Behind the circuit board of a network jack stand eight slotted blades, 2.2 x 0.38 mm and 9.1 mm high, in rows 5.7 mm above and below the axis at 2.7 mm pitch, and this piece must insulate and back them, guide a wire holder onto them and keep the 11.5 x 13.9 mm board on its seat. It enters a housing pocket that narrows from 11.8 x 14.2 to 11.7 x 14.1 mm and is retained by two side windows, 4.8 mm high, whose rear edges lie 1.4 mm behind the board's back; board thickness varies by 0.16 mm either way. The holder brings wires of up to 1.1 mm on fingers 1.0 mm wide, has an 11.7 x 14.4 mm cavity, and carries a rib at mid-height on one side, reaching inward to 4.75 mm from the axis, that must be blocked if the holder is reversed. Production is 1,000,000 a year, in V-0 plastic.

The blades need insulation, and the piece needs springy arms, so it is moulded in PC V0. The two mould halves part at a deck 4.8 mm behind the board.

Behind the deck stand two towers, 2.6 mm thick and 11.5 mm wide. Their 1.2 mm wire slots leave 0.1 mm on each side of the holder's fingers, and 0.5 mm slots hold the blades. The towers end 9.4 mm from the board, 0.3 mm past the blade tips. In front of the deck, skirts reach to the board's upper and lower edges.

Two arms carry 0.6 mm barbs, with 0.25 mm of room behind them for a thick board. Snapping in bends an arm by about 0.48 mm, just before its barb reaches the window: 1.5 x 1.05 x 0.48 / 3.65² = 5.7 % strain. That is near PC's yield, though the deck gives too. It happens once, and is to be tested.

A post on one side blocks a reversed holder, and a sunk arrow shows the right way round.

The part in FreeCAD (millimetres):

```python
"""IDC block."""

import math
import FreeCAD as App
import Part
from FreeCAD import Vector

DRAFT, WALL, PLAY, CORNER = 0.5, 1.05, 0.1, 0.4
SLOPE = math.tan(math.radians(DRAFT))
WINDOW_Y = 12.7
WINDOW_L = 1.5
BOARD_W = 11.5
BOARD_T = 1.6
BOARD_Y = 11.2
BOARD_BACK = BOARD_Y + BOARD_T
IDC_PITCH = 2.7
IDC_ROW = 5.7
IDC_W = 2.2
IDC_X = [(i - 1.5) * IDC_PITCH for i in range(4)]
IDC_HOLES = [(x, z) for z in (IDC_ROW, -IDC_ROW) for x in IDC_X]
DECK_Y, BLOCK_L, TOWER_T, WIRE_SLOT, BLADE_SLOT, LEAD_IN = 4.8, 9.4, 2.6, 1.2, 0.5, 0.25
BLOCK_H = 2 * IDC_ROW + TOWER_T
ARM_H, BARB, BARB_ROOM = 4.4, 0.6, 0.25  # the room past the barbs lets them snap over the thickest board
BARB_Y = WINDOW_Y + WINDOW_L - BOARD_BACK - BARB_ROOM
KEY_X, KEY_H, ARROW_X, ARROW_R, ARROW_DEPTH = BOARD_W / 2 - WALL / 2, 3.0, 3.9, 0.7, 0.15


def insets(y0, y1):
    """The lower and upper y of a bar, and how far the draft insets its sides at each."""
    inset = abs(y1 - y0) * SLOPE
    return (y0, y1, 0, inset) if y1 > y0 else (y1, y0, inset, 0)


def drafted(width, z0, z1, y0, y1, xs=(0,)):
    """Bars along Y that have their size at y0 and narrow toward y1."""
    low, high, a, b = insets(y0, y1)
    w = width / 2
    return Part.makeCompound([
        Part.makeWedge(x - w + a, low, z0 + a, z0 + b, x - w + b, x + w - a, high, z1 - a, z1 - b, x + w - b)
        for x in xs
    ])


def drafted_round(width, z0, z1, y0, y1, radius):
    """A drafted bar with round corners, whose radius shrinks with the draft."""
    low, high, a, b = insets(y0, y1)
    w = width / 2
    x, bottom, top = w - radius, z0 + radius, z1 - radius
    upright = Part.makeWedge(-x, low, z0 + a, z0 + b, -x, x, high, z1 - a, z1 - b, x)
    across = Part.makeWedge(-w + a, low, bottom, bottom, -w + b, w - a, high, top, top, w - b)
    corners = []
    # a quarter cone along Y starts out between +Z and +X
    for cx, cz, angle in ((x, top, 0), (x, bottom, 90), (-x, bottom, 180), (-x, top, 270)):
        center = Vector(cx, low, cz)
        corner = Part.makeCone(radius - a, radius - b, high - low, center, Vector(0, 1, 0), 90)
        corner.rotate(center, Vector(0, 1, 0), angle)
        corners.append(corner)
    return upright.multiFuse([across] + corners).removeSplitter()


def edges_at(shape, y):
    """The edges that lie in the plane across the jack at y."""
    return [e for e in shape.Edges if all(abs(v.Y - y) < 1e-5 for v in e.Vertexes)]


def pair(shape, normal):
    """A feature and its mirror image."""
    return [shape, shape.mirror(Vector(0, 0, 0), normal)]


def arrow(y):
    """A sunk arrow on a face that looks rearward: those of block and manager point the same way."""
    angles = [math.radians(a) for a in (0, 120, 240, 0)]
    points = [Vector(ARROW_X + ARROW_R * math.cos(a), y, ARROW_R * math.sin(a)) for a in angles]
    return Part.Face(Part.makePolygon(points)).extrude(Vector(0, -ARROW_DEPTH, 0))


foot, side = DECK_Y + WALL, BOARD_W / 2
widen = (BLOCK_L - foot) * SLOPE
groove = BLADE_SLOT / 2 + widen

# they part the wires, back the blades and guide the wire manager
towers = drafted_round(BOARD_W, IDC_ROW - TOWER_T / 2, BLOCK_H / 2, foot, BLOCK_L, CORNER)
towers = towers.cut(drafted(WIRE_SLOT, 0, BLOCK_H, BLOCK_L, foot, IDC_X))
towers = towers.makeChamfer(LEAD_IN, [
    e for e in edges_at(towers, BLOCK_L)
    if e.BoundBox.ZLength > e.BoundBox.XLength and abs(e.CenterOfMass.x) < side - CORNER
])
towers = towers.cut(drafted(IDC_W + PLAY + 2 * widen, IDC_ROW - groove, IDC_ROW + groove, BLOCK_L, foot, IDC_X))

# keeps the board on its ledges
skirt = drafted_round(BOARD_W, IDC_ROW + BLADE_SLOT / 2, BLOCK_H / 2, DECK_Y + LEAD_IN, 0, CORNER)
skirt = skirt.makeChamfer(LEAD_IN, edges_at(skirt, 0))

# snap arms, barbed for the housing's windows
profile = [
    (side - WALL, DECK_Y), (side - WALL + PLAY, 0), (side, 0), (side + BARB, BARB_Y - 0.2), (side + BARB, BARB_Y),
    (side + PLAY / 2, BARB_Y), (side, DECK_Y), (side - WALL, DECK_Y),
]
arm = Part.Face(Part.makePolygon([Vector(x, y, -ARM_H / 2) for x, y in profile])).extrude(Vector(0, 0, ARM_H))

block = Part.makeBox(BOARD_W, WALL, BLOCK_H, Vector(-side, DECK_Y, -BLOCK_H / 2))
block = block.makeFillet(CORNER, [e for e in block.Edges if e.BoundBox.YLength > WALL / 2])
block = block.cut(Part.makeCompound([
    Part.makeBox(IDC_W + PLAY, WALL, BLADE_SLOT, Vector(x - (IDC_W + PLAY) / 2, DECK_Y, z - BLADE_SLOT / 2))
    for x, z in IDC_HOLES
]))
block = block.makeChamfer(LEAD_IN, [
    e for e in edges_at(block, DECK_Y)
    if e.BoundBox.XLength > e.BoundBox.ZLength and abs(e.CenterOfMass.z) < BLOCK_H / 2 - CORNER
])
key = drafted(WALL, -KEY_H / 2, KEY_H / 2, foot, BLOCK_L, [KEY_X])  # key post: stops a manager that is the wrong way round
block = block.multiFuse(
    pair(towers, Vector(0, 0, 1)) + pair(skirt, Vector(0, 0, 1)) + pair(arm, Vector(1, 0, 0)) + [key]
)
block = block.cut(arrow(foot)).removeSplitter()

result = block
Part.show(result)
```
